Background: a 4-inch camera quadcopter has four removable arms, clamped at the root between two plates. This is the lower one; it also forms the floor of the camera bay. Datum: aircraft centre, x sideways, y rearward, mm.

Requirements:
- Take M2 screws from below at (±12.3, -73.7), (±12.3, -48), (±12.3, -2.3), (±16.5, -32.5) and (±16.5, -17.9).
- Locate two upright camera plates, 1.5 thick, by tabs 5.5 long centred at (±10.75, -64.3).
- Let a 1.5 mm hex key reach board screws above it at (±18, -25.2), (0, -43.2) and (0, -7.2).
- Hold a rod antenna, body 5 in diameter and 37 long, crosswise at y = -78.3, by two ties 2.5 wide.
- Bear 11 N upward at each motor, some 72 mm out from the centre line.
- Make 1,000 a year at low cost.

Everything here lies in one plane, so a flat sheet does the whole job. Aluminium 7075-T6, 1.5 mm thick, is routed and drilled in one set-up; the outline needs no die.

The plate runs from the nose to just behind the last screws and stops there, because nothing further back needs it. Screw holes are 2.2 mm. The four board screws get 3.2 mm holes: the key passes, while the screw heads stay above.

The camera plates' slots are 1.7 x 5.6 mm, which leaves 0.05 mm at each end of a tab. A round cutter cannot leave square corners, so these are relieved sideways and the slot ends that locate the tab stay whole.

The foremost window lies just behind the antenna. Each tie goes down through it and round the front edge, so the antenna needs no bracket. Two more windows save mass.

The part in CadQuery (millimetres):

```python
"""Front bottom plate."""

import cadquery as cq
from math import sin, tan

SIDE_T = 1.5
BOTTOM_T = 1.5
CORNER_R = 1  # least corner of a routed outline
M2_CLEAR = 2.2
NOSE_POST = (12.3, -73.7)
FRONT_POST = (12.3, -48)
REAR_POST = (12.3, -2.3)
WAIST = 21.6
FRONT_LOCK, REAR_LOCK = (16.5, -32.5), (16.5, -17.9)  # the one screw of each arm
STACK_Y, STACK_SQUARES, STACK_TURN = -25.2, (25.5, 26.5), 45
STACK_SQUARE = STACK_SQUARES[0]  # the whoop pattern of controller and transmitter
KEY_HOLE_D = 3.2  # lets a key reach the stack screws through the lower plate
LOWER_EDGE = [(0, -82, 4), (15.5, -76.5, 2), (15.5, -52.5, 6), (21.5, -47.8, 2), (24, -40.5, 2), (WAIST, -35.5, 8), (WAIST, -15, 20), (23.5, -6, 3),
              (17, 2, 3), (9, 2, 3), (5, -1.5, 3), (0, -1.5)]
NOSE_WINDOW = [(0, -75.5), (7.7, -75.5), (7.7, -71, 1.5), (0, -66, 2)]
CHIN_WINDOW = [(0, -61.5), (6.5, -65), (6.5, -53.5, 2), (0, -50, 2)]
BELLY_WINDOW = [(0, -38.2), (6, -38.2, 4), (11, -29, 6), (11, -21.4, 6), (6, -12.2, 4), (0, -12.2)]
BAY_W = 20
PIVOT_Y = -64.3
TAB_L = 5.5
RELIEF_D = 1.3
TAB_PLAY = (0.1, 0.05)  # a side, across and along the slot


def pair(*points):
    """Each point of the left side with its twin on the right."""
    return [(side * x, *rest) for x, *rest in points for side in (1, -1)]


def whole(half):
    """A symmetric outline from its left half."""
    return half + [(-x, *rest) for x, *rest in reversed(half) if x]


def outline(corners):
    """A polygon with round corners (x, y, radius)."""
    points = [cq.Vector(*corner[:2]) for corner in corners]
    line = cq.Workplane("XY")
    for k, at in enumerate(points):
        radius = (*corners[k], CORNER_R)[2]
        back, on = (points[k - 1] - at).normalized(), (points[(k + 1) % len(points)] - at).normalized()
        half = back.getAngle(on) / 2
        start, end = at + back * (radius / tan(half)), at + on * (radius / tan(half))
        middle = at + (back + on).normalized() * (radius * (1 / sin(half) - 1))
        line = line.lineTo(start.x, start.y) if k else line.moveTo(start.x, start.y)
        line = line.threePointArc((middle.x, middle.y), (end.x, end.y))
    return line.close()


def symmetric(half):
    """A symmetric outline whose middle stays straight where the half ends square to the centre line."""
    ends = [end for end, beside in ((half[0], half[1]), (half[-1], half[-2])) if end[1] == beside[1]]
    return outline([corner for corner in whole(half) if corner not in ends])


def tab_slots():
    """The slots for the side plates' tabs. The corners are relieved sideways, so the ends stay whole."""
    width, length = SIDE_T + 2 * TAB_PLAY[0], TAB_L + 2 * TAB_PLAY[1]
    x, y = (BAY_W + SIDE_T) / 2, (length - RELIEF_D) / 2
    slots = cq.Workplane("XY").pushPoints(pair((x, PIVOT_Y))).rect(width, length).extrude(BOTTOM_T)
    reliefs = (
        cq.Workplane("XY")
        .pushPoints(pair((x, PIVOT_Y - y), (x, PIVOT_Y + y)))
        .slot2D(width + RELIEF_D, RELIEF_D)
        .extrude(BOTTOM_T)
    )
    return slots.union(reliefs)


plate = symmetric(LOWER_EDGE).extrude(BOTTOM_T)
for window in (NOSE_WINDOW, CHIN_WINDOW, BELLY_WINDOW):
    plate = plate.cut(symmetric(window).extrude(BOTTOM_T))
plate = plate.cut(tab_slots())

plate = (
    plate.faces(">Z")
    .workplane(origin=(0, 0, 0))
    .pushPoints(pair(NOSE_POST, FRONT_POST, REAR_POST, FRONT_LOCK, REAR_LOCK))
    .hole(M2_CLEAR)
)
plate = (
    plate.faces(">Z")
    .workplane(origin=(0, STACK_Y, 0))
    .transformed(rotate=(0, 0, STACK_TURN))
    .rarray(STACK_SQUARE, STACK_SQUARE, 2, 2)
    .hole(KEY_HOLE_D)
)

result = plate
```
